Behind a saw's belt drive sits the fixed half of its cover. Datum is the worm shaft's axis in the mounting plane, x toward the motor, y up. M6 screws hold the pan at (-62.5, -47), (70.5, -45) and (107.5, 39). The motor shaft stands at (191.5, 66) and shifts from 14 mm nearer to 6 mm farther; both pulley hubs are 36 mm thick. The pulleys, up to 136 mm on the worm and 99 on the motor, begin 11 mm above the plane. A hinged lid closes 18 mm above it, on a 4 mm pin along x at y -84; the lid's knuckles fill x -30 to 11. A 4 mm switch lead leaves downward through an M8 gland. Expect splashed coolant, and 1,200 sets a year.

The pan is a shallow, irregular dish with hinge and lip, which one ABS moulding gives complete. Walls are 2.5 mm with 2 degrees of draft, and the mould opens straight. The cross holes for hinge pin and gland, and the hole for the third screw, where the sprue sits, are drilled afterwards in a jig.

The outline follows the two pulleys and keeps about 6 mm from the larger one at its lower edge. The worm's hub passes a 56 mm hole. The motor's passes a slot 42 mm wide and 62 long, which leaves 3 mm round the hub at both ends of its shift.

A lip round the seam takes the lid's edge and turns splashes away. It stops along the hinge, where the lid has to swing.

Two pairs of knuckles stand outside the lid's, 42 mm apart, and locate it sideways. Their holes are 3.9 mm, so the 4 mm pin stays tight in the pan while the lid turns.

The model, in build123d:

```python
"""Belt pan.

The brief's datum lies at (-165.5, 309, 71) here; its x runs along x, its y along z, and the height above the mounting plane along y.
"""

from math import atan2, cos, degrees, dist, pi, radians, sin, tan
from build123d import *

DRAFT = 1
DRIVE_U = -120
MODULE = 3
WORM_D = 28
GEAR_TEETH = 20
GEAR_SHIFT = 0.5
WORM_W = 71
WORM_U = DRIVE_U - (WORM_D + MODULE * (GEAR_TEETH + 2 * GEAR_SHIFT)) / 2
MOTOR_U = 26
MOTOR_W = 137
BELT_SLACK = 14
BELT_TAKE_UP = 6
COVER_V, COVER_SEAM, COVER_BACK, COVER_T, COVER_LIP = 309, 327, 397, 2.5, 3
COVER_CORNERS = [(-256, 117, 48), (-256, -6, 48), (-110, -6, 120), (94, 68, 55), (94, 248, 82)]
COVER_SCREWS, COVER_POST, COVER_PIN = [(-228, 24), (-95, 26)], (-58, 110), (COVER_SEAM, -13)
PAN_KNUCKLES = (-205, -199, -154, -148)
KNUCKLE_T = 3
PAN_OUTLET = (84, -6.5)
X = (1, 0, 0)
Y = (0, 1, 0)
Z = (0, 0, 1)
NZ = (0, 0, -1)
CUT = Mode.SUBTRACT
HERE = Location()


def point(frame, *p):
    return list((frame * Pos(*p)).position)


def way(frame, v):
    return list(Vector(point(frame, *v)) - frame.position)


def polar(r, angle, centre=(0, 0)):
    return centre[0] + r * cos(radians(angle)), centre[1] + r * sin(radians(angle))


def seat(frame, p, up=Z):
    """A place at p whose z points along up."""
    return frame * Plane(origin=p, x_dir=Y if up[0] else X, z_dir=up).location


def several(items):
    return items if isinstance(items, list) else [items]


def across(axis, at):
    return {X: Plane.YZ.offset(at), Y: Plane.XZ.offset(-at), Z: Plane.XY.offset(at)}[axis].location


def rounded(a, b, c):
    """Start, middle and end of the arc at corner b of the path a, b, c; a sharp corner gives one point."""
    turn = shifted(a, b, c, 0)[1]
    if not any(b[2:]) or abs(turn) < 1e-6:
        return [b[:2]]
    radius = b[2] if turn > 0 else -b[2]
    centre, heading = shifted(a, b, c, radius)[0], atan2(b[1] - a[1], b[0] - a[0])
    return [polar(radius, degrees(heading + turn * k / 2) - 90, centre) for k in range(3)]


def outline(corners):
    """A sketch through corners (a, b) or (a, b, radius)."""
    bends = [rounded(*three) for three in zip(corners[-1:] + corners, corners, corners[1:] + corners)]
    with BuildSketch() as sketch:
        with BuildLine():
            arcs = [ThreePointArc(*bend, mode=Mode.PRIVATE) for bend in bends if len(bend) > 1]
            lines = [Line(a[-1], b[0], mode=Mode.PRIVATE) for a, b in zip(bends, bends[1:] + bends) if dist(a[-1], b[0]) > 1e-6]
        make_face([edge for curve in lines + arcs for edge in curve.edges()])
    return sketch.sketch


def shifted(a, b, c, by):
    """Corner b of the path a, b, c, moved so that both legs lie further left."""
    first, second = atan2(b[1] - a[1], b[0] - a[0]), atan2(c[1] - b[1], c[0] - b[0])
    first, second = (second if a == b else first), (first if b == c else second)
    turn = (second - first + pi) % (2 * pi) - pi
    return polar(by / cos(turn / 2), degrees(first + turn / 2) + 90, b), turn


def inset(corners, by, least=1):
    """An anticlockwise outline, made smaller all round."""
    moved = []
    for a, b, c in zip(corners[-1:] + corners, corners, corners[1:] + corners):
        corner, turn = shifted(a, b, c, by)
        moved.append((*corner, max(b[2] - (by if turn > 0 else -by), least) if any(b[2:]) else 0))
    return moved


def prism(axis, corners, lo, hi, mode=Mode.ADD, at=HERE):
    extrude(at * across(axis, lo) * outline(corners), hi - lo, dir=way(at, axis), mode=mode)


def block(x0, x1, y0, y1, z0, z1, mode=Mode.ADD, at=HERE):
    with Locations(at * Pos(x0, y0, z0)):
        Box(x1 - x0, y1 - y0, z1 - z0, align=Align.MIN, mode=mode)


def boss(axis, centres, d, lo, hi, mode=Mode.ADD, at=HERE):
    with Locations(*[at * across(axis, (lo + hi) / 2) * Pos(*c) for c in several(centres)]):
        Cylinder(d / 2, hi - lo, mode=mode)


def hole(axis, centres, d, lo, hi, at=HERE):
    boss(axis, centres, d, lo, hi, CUT, at)


def slot(axis, a0, a1, b, d, lo, hi):
    with BuildSketch() as sketch:
        SlotCenterToCenter(a1 - a0, d)
    extrude(across(axis, lo) * Pos((a0 + a1) / 2, b) * sketch.sketch, hi - lo, dir=axis, mode=CUT)


def rim(part, axis, end):
    """The edges round the last (-1) or first (0) face along an axis."""
    return part.faces().filter_by(axis).sort_by(axis)[end].outer_wire().edges()


def drafted(axis, corners, wide, narrow, radius=0, mode=Mode.ADD, at=HERE, draft=DRAFT):
    """A cast prism that tapers from its anticlockwise outline at wide; its narrow end is rounded."""
    with BuildPart() as lump:
        end = inset(corners, abs(narrow - wide) * tan(radians(draft)))
        loft([across(axis, wide) * outline(corners), across(axis, narrow) * outline(end)], ruled=True)
        if radius:
            fillet(rim(lump, Axis((0, 0, 0), axis), -1 if narrow > wide else 0), radius)
    add([place * lump.part for place in several(at)], mode=mode)


def creases(part, side=1):
    """A part's sharp inside (1) or outside (-1) edges."""
    normals, found = {}, ShapeList()
    for face in part.faces():
        for edge in face.edges():
            normal = face.normal_at(edge @ 0.5)
            if side * normals.setdefault(edge, normal).cross(normal).dot(edge % 0.5) > 0.5:
                found.append(edge)
    return found


def entry(along, centre, face, at=HERE):
    """The place on a face across an axis, with z pointing along."""
    a, b = centre
    return seat(at, (face, a, b) if along[0] else (a, face, b) if along[1] else (a, b, face), along)


O = (0, 0)
PAN, LID = (COVER_V, 6), (COVER_BACK, 16)  # the closed face and its edge's radius
PAN_PIN_HOLE = 3.9
PAN_SLANT = degrees(atan2(COVER_CORNERS[3][1] - COVER_CORNERS[2][1], COVER_CORNERS[3][0] - COVER_CORNERS[2][0]))
PAN_GLAND = entry(NZ, PAN_OUTLET, 0, Pos(COVER_CORNERS[2][0], COVER_SEAM, COVER_CORNERS[2][1]) * Rot(0, -PAN_SLANT, 0) * Rot(-2, 0, 0))


def cover_solid(closed, radius, wall=0):
    with BuildPart() as part:
        drafted(Y, inset(COVER_CORNERS, wall), COVER_SEAM, closed + (wall if closed < COVER_SEAM else -wall), radius - wall, draft=2)
    return part.part


def cover_shell(half, knuckles, reach):
    """One half of the belt cover. The lid's hinge knuckles have a heel that stops on the pan."""
    (v, w), side = COVER_PIN, 1 if half is LID else -1
    knuckle = [(0, 9, 0), (0, 5, 0), (-5, 4.8, 4), *reach, (12, 9, 0)]
    add(cover_solid(*half))
    for u in knuckles:
        prism(X, [(v + side * a, w + b, radius) for a, b, radius in knuckle], u, u + KNUCKLE_T)
    add(cover_solid(*half, COVER_T), mode=CUT)


def belt_pan_moulding():
    """A lip round the seam takes the lid's edge, except along the hinge."""
    with BuildPart() as lip:
        for end in (-2, COVER_LIP):
            drafted(Y, inset(COVER_CORNERS, -0.9 - COVER_T), COVER_SEAM, COVER_SEAM + end, 1.2, draft=2)
        drafted(Y, inset(COVER_CORNERS, -0.9), COVER_SEAM + COVER_LIP, COVER_SEAM, 0.6, CUT, draft=3)
        block(-300, 100, COVER_V, COVER_BACK, -20, 10, CUT)
    with BuildPart() as part:
        add(lip.part)
        cover_shell(PAN, PAN_KNUCKLES, [(-5, -4.8, 4), (0, -5, 0), (5, -4.8, 4)])
        fillet([edge for edge in creases(part) if edge.center().Z > 12], 0.7)
        prism(Z, [(x, PAN_OUTLET[1] + y) for x, y in ((-9, 0), (-10, -9), (10, -9), (9, 0), (10, 9), (-10, 9))], 0, 6, CUT, PAN_GLAND)  # a gap in the lip for the gland
        hole(Y, (WORM_U, WORM_W), 56, COVER_V, COVER_V + COVER_T)
        slot(Y, MOTOR_U - BELT_SLACK, MOTOR_U + BELT_TAKE_UP, MOTOR_W, 42, COVER_V, COVER_V + COVER_T)
        hole(Y, COVER_SCREWS, 6.6, COVER_V, COVER_V + COVER_T)
    return part.part


with BuildPart() as part:
    add(belt_pan_moulding())
    hole(Y, COVER_POST, 6.6, COVER_V, COVER_V + COVER_T)
    hole(Z, O, 8.2, -COVER_T - 1, 1, PAN_GLAND)
    hole(X, COVER_PIN, PAN_PIN_HOLE, PAN_KNUCKLES[0], PAN_KNUCKLES[-1] + KNUCKLE_T)

result = part.part
```
